In a robot's hollow hip joint, a 6 mm cable harness passes through the middle of a fast rotor. The part wanted here keeps the two apart. It also turns with the slow output and carries the output's angle back to a sensor.

Datum: the front of the output flange's pilot, measured rearward along the joint's axis.

- Output flange: bore 12.75 mm, from 0 to 5.5 mm. The part is held here and must not stand out in front.
- Ball bearing in the rotor: bore 12.7 mm, from 45 to 49 mm.
- Rotor bore behind the bearing: 15 mm, turning at up to 1,600 rpm.
- Sensor magnet ring: bore 12.75 mm, 2 mm long, with its rear face at 108 mm. The circuit board's face is at 110 mm.
- The output swings from −15° to 30°. The gear's grease reaches the outside of the part.
- 20 a year.

The bearing settles the outside. The rotor's bearing has to slide over the tube from behind, and a tube of the bearing's own 12.7 mm would have no play in it. So the outside is turned to 12.66 to 12.68 mm, which gives 0.02 to 0.04 mm of play and also leaves at least 1.16 mm to the rotor's bore. What remains is the wall. I take just under 1 mm, which gives a 10.7 mm bore. The 6 mm harness lies loose in it and can twist with the joint, and the plain bore has no step to rub on.

The tube is 107.8 mm long. Its front end stays 0.2 mm behind the pilot's face, and its rear end is flush with the magnet ring, 2 mm from the board.

The only torque is the friction of one small bearing, so strength does not matter. The material is 6061: it is not magnetic, so it leaves the field of the sensor's magnet alone, and it turns cleanly.

Both ends are plain. The tube is bonded into the flange over 5.3 mm, and the magnet ring is bonded on it. With the outside at 12.66 to 12.68 mm, the 0.07 to 0.09 mm of play in both bores is the glue gap.

CAD program (build123d, mm):

```python
"""Cable tube 32L. z runs forward along the joint's axis, and the front of the pilot, the brief's datum, is at z = 58."""

import math
from collections import namedtuple
from build123d import *

Gear = namedtuple("Gear", "size od flange pcd holes screw body depth out length bore shaft face out_pcd out_holes out_screw input in_pcd rated peak grams ratio", defaults=[100])
Cup = namedtuple("Cup", "od flange pcd holes screw out face out_pcd out_holes out_screw rated peak ratio")
Motor = namedtuple("Motor", "od stack length gap_d bore rim torque peak grams")
Module = namedtuple("Module", "gear motor can_flange wall_z")
HIP_MOTOR = Motor(85, 13, 24, 63, 51, 2.2, 1.4, 3.9, (334, 120))
MODULES = {
    "32L": Module(Cup(110, 14, 100, 12, 5, 54.5, 84, 57, 12, 5, 178, 300, 120), Motor(85, 23, 34, 63, 51, 2.2, 2.4, 6.7, (461, 191)), 3.5, -46.5),
    32: Module(Cup(110, 14, 100, 12, 5, 54.5, 84, 57, 12, 5, 145, 300, 160), HIP_MOTOR, 3.5, -36.5),
    25: Module(Gear(25, 115, 9, 102, 12, 4, 90, 27.5, 21, 55.5, 29, 35, 76, 57, 12, 4, 42, 35.5, 87, 204, (1428, 420, 200)), HIP_MOTOR, 7, -63),
    20: Module(Gear(20, 95, 8, 84, 12, 3, 74, 25.5, 19, 51.5, 21, 26, 62, 46, 8, 4, 34, 27.5, 40, 82, (938, 276, 120)), Motor(70, 10, 20, 51, 40, 2, 0.75, 2.1, (193, 72)), 5, -61),
    17: Module(Gear(17, 84, 7, 74, 12, 3, 64, 28.5, 20, 56.5, 19, 24, 54, 40, 12, 3, 32, 25.5, 24, 54, (680, 200, 100)), Motor(60, 10, 19, 43, 33, 1.8, 0.5, 1.4, (140, 54)), 5, -64.5),
    14: Module(Gear(14, 69, 7, 63, 8, 2.5, 54, 26, 19, 52.5, 14, 18, 45, 34, 8, 3, 27, 20.5, 7.8, 28, (455, 142, 74)), Motor(50, 8, 16, 35, 26, 1.6, 0.25, 0.7, (85, 33)), 5, -48.5),
}
CAN_END = 3
CAN_RIM = 2.5
TUBE_D = 12.67  # turned to 12.66 to 12.68, so that the rotor's 12.7 bearing slides over it
TUBE_BORE = 10.7
PILOT_H = 3.5
RING_GAP = 2
TOP = Plane.XY
FRONT = Plane.XZ
CENTRE = ((0, 0),)


def outline(*corners):
    """A polygon; a corner (x, y, r) is rounded to r."""
    points, turns = [Vector(c[0], c[1]) for c in corners], []
    for k, (p, corner) in enumerate(zip(points, corners)):
        r = corner[2] if len(corner) > 2 else 0
        a, b = (points[k - 1] - p).normalized(), (points[(k + 1) % len(points)] - p).normalized()
        half = math.radians(a.get_angle(b)) / 2
        turns.append((p + a * (r / math.tan(half)), p + (a + b).normalized() * (r / math.sin(half) - r), p + b * (r / math.tan(half))) if r else (p, None, p))
    edges = []
    for (start, middle, end), following in zip(turns, turns[1:] + turns[:1]):
        edges += [Edge.make_three_point_arc(start, middle, end)] if middle is not None else []
        edges += [Edge.make_line(end, following[0])] if (end - following[0]).length > 1e-6 else []
    return Face(Wire(edges))


def turned(profile, plane=TOP, points=CENTRE, mode=Mode.ADD):
    """A profile of (radius, level) corners, revolved about the plane's normal at each point."""
    sign = -1 if plane is FRONT else 1
    solid = Solid.revolve(Plane.XZ * outline(*dict.fromkeys((c[0], sign * c[1], *c[2:]) for c in profile)), 360, Axis.Z)
    add([solid.moved(plane.location * Pos(u, v)) for u, v in points], mode=mode)


def sleeve(outside, inside, start, end, plane=TOP):
    turned([(inside / 2, start), (outside / 2, start), (outside / 2, end), (inside / 2, end)], plane)


def board_z(wall_z):
    return wall_z - CAN_END - CAN_RIM


def tube_ends(size):
    return board_z(MODULES[size].wall_z) + RING_GAP, MODULES[size].gear.out + PILOT_H - 0.2


size = "32L"

with BuildPart() as tube:
    sleeve(TUBE_D, TUBE_BORE, *tube_ends(size))

result = tube.part
```
